A sheet-steel door swings 48° round a tool drum's axis, and its hub joins the door, the arm that drives it and a plastic bearing bush. Heights are in mm from the top of the bush's 98 x 3 flange, on which the hub rests: the bush's 88.08 body rises above it, the fixed carrier is 36 up, a fixed 130 flange has its top 3 below, the door's upper face lies 6 below with six M5 screws on a 188 circle from -12°, and the arm lies 10 up, its end 79 from the axis, with two M6 screws 89 out and 19 and 41 to the left of a line at -16°. A fixed sensor limits the radius to 120; the door's 4.4 kg hang 160 off the axis, coolant splashes in, and 500 are needed yearly.

The door hangs to one side and tilts the hub with 4.4 × 9.81 × 0.16 = 6.9 N m. That is little, so the hub can be aluminium: at about 750 cm³ it weighs 2 kg, where steel would add 4 kg to a part that is thrown to and fro at every tool change. I turn it from 6061-T6, drill it in a jig and anodise it against coolant.

A flange of 220 mm, 16 mm thick, takes the door below and the arm on top, with its threads right through. It stays 10 mm inside the sensor's limit. The 88 mm bore grips the bush over some 34 mm, above a lead-in of 1 mm, and the hub ends 1 mm under the carrier.

From below, a recess of 136 mm clears the fixed flange by 3 mm all round, so the hub can reach down past it to the door. The upper ring is 150 mm across. The 3 mm radius at its foot ends just short of the arm.

The part in CadQuery (millimetres):

```python
"""Door hub, about the drum's axis; the top of the bush's flange, on which it rests, is at z = 156."""

import cadquery as cq
from math import atan2, cos, degrees, dist, radians, sin


def polar(radius, angle, centre=(0, 0)):
    return (centre[0] + radius * cos(radians(angle)), centre[1] + radius * sin(radians(angle)))


def along(origin, angle, u, v):
    """The point u along a direction and v to its left."""
    return polar(v, angle + 90, polar(u, angle, origin))


def heading(a, b):
    return degrees(atan2(b[1] - a[1], b[0] - a[0]))


def circle_of(radius, count, start=0, centre=(0, 0)):
    return [polar(radius, start + k * 360 / count, centre) for k in range(count)]


LEAD_IN = 1  # chamfer at the mouth of a bore
LINK_LENGTH = 340
LINK_ANGLE = 182  # the links' direction with the drum at the spindle
FRONT_PIVOT = (-510, 35)
FRONT_KNUCKLE = polar(LINK_LENGTH, LINK_ANGLE, FRONT_PIVOT)
DOOR_ROLLER_AT = (190, 44)  # u, v
BASE_Z = 192
DRUM_OFFSET = (-92, 0)  # from the front knuckle
DRUM = (FRONT_KNUCKLE[0] + DRUM_OFFSET[0], FRONT_KNUCKLE[1] + DRUM_OFFSET[1])
DOOR_TOP = 150
SHROUD_GAP = 7
SHROUD_TOP = DOOR_TOP - SHROUD_GAP
DOOR_FLANGE_R, DOOR_FLANGE_TOP, DOOR_PCD = 110, 166, 188
DOOR_RING_R, DOOR_RING_BLEND = 75, 3
SLEEVE_FLANGE_D = 130
SLEEVE_FLANGE = 10
BUSH_D = 88
DOOR_ROLLER = along(FRONT_PIVOT, LINK_ANGLE, *DOOR_ROLLER_AT)
CAM_ANGLE = -16
CAM_OFFSET = dist(DRUM, DOOR_ROLLER) * sin(radians(heading(DRUM, DOOR_ROLLER) - CAM_ANGLE))
ARM_SCREWS = [(89, CAM_OFFSET + v) for v in (-11, 11)]


def holes(places, d, low, high):
    return cq.Workplane("XY", origin=(0, 0, low)).pushPoints(places).circle(d / 2).extrude(high - low)


def turned(profile):
    """A body of revolution about z, from (radius, z) points."""
    return cq.Workplane("XZ").polyline(profile).close().revolve(360, (0, 0), (0, 1))


DOOR_SCREWS = circle_of(DOOR_PCD / 2, 6, -12)
BUSH_Z = SHROUD_TOP + SLEEVE_FLANGE
BUSH_FLANGE = 3
ARM_TAPS = [along((0, 0), CAM_ANGLE, *screw) for screw in ARM_SCREWS]

recess, bore, floor, top = SLEEVE_FLANGE_D / 2 + 3, BUSH_D / 2, BUSH_Z + BUSH_FLANGE, BASE_Z - 1
hub = (
    turned([(recess, DOOR_TOP), (DOOR_FLANGE_R, DOOR_TOP), (DOOR_FLANGE_R, DOOR_FLANGE_TOP - 1), (DOOR_FLANGE_R - 1, DOOR_FLANGE_TOP), (DOOR_RING_R, DOOR_FLANGE_TOP),
            (DOOR_RING_R, top), (bore, top), (bore, floor + LEAD_IN), (bore + LEAD_IN, floor), (recess, floor)])
    .edges("%CIRCLE")
    .filter(lambda edge: round(edge.radius()) == DOOR_RING_R)
    .fillet(DOOR_RING_BLEND)
    .cut(holes(DOOR_SCREWS, 5, DOOR_TOP, DOOR_FLANGE_TOP))
    .cut(holes(ARM_TAPS, 6, DOOR_TOP, DOOR_FLANGE_TOP))
)

result = hub
```
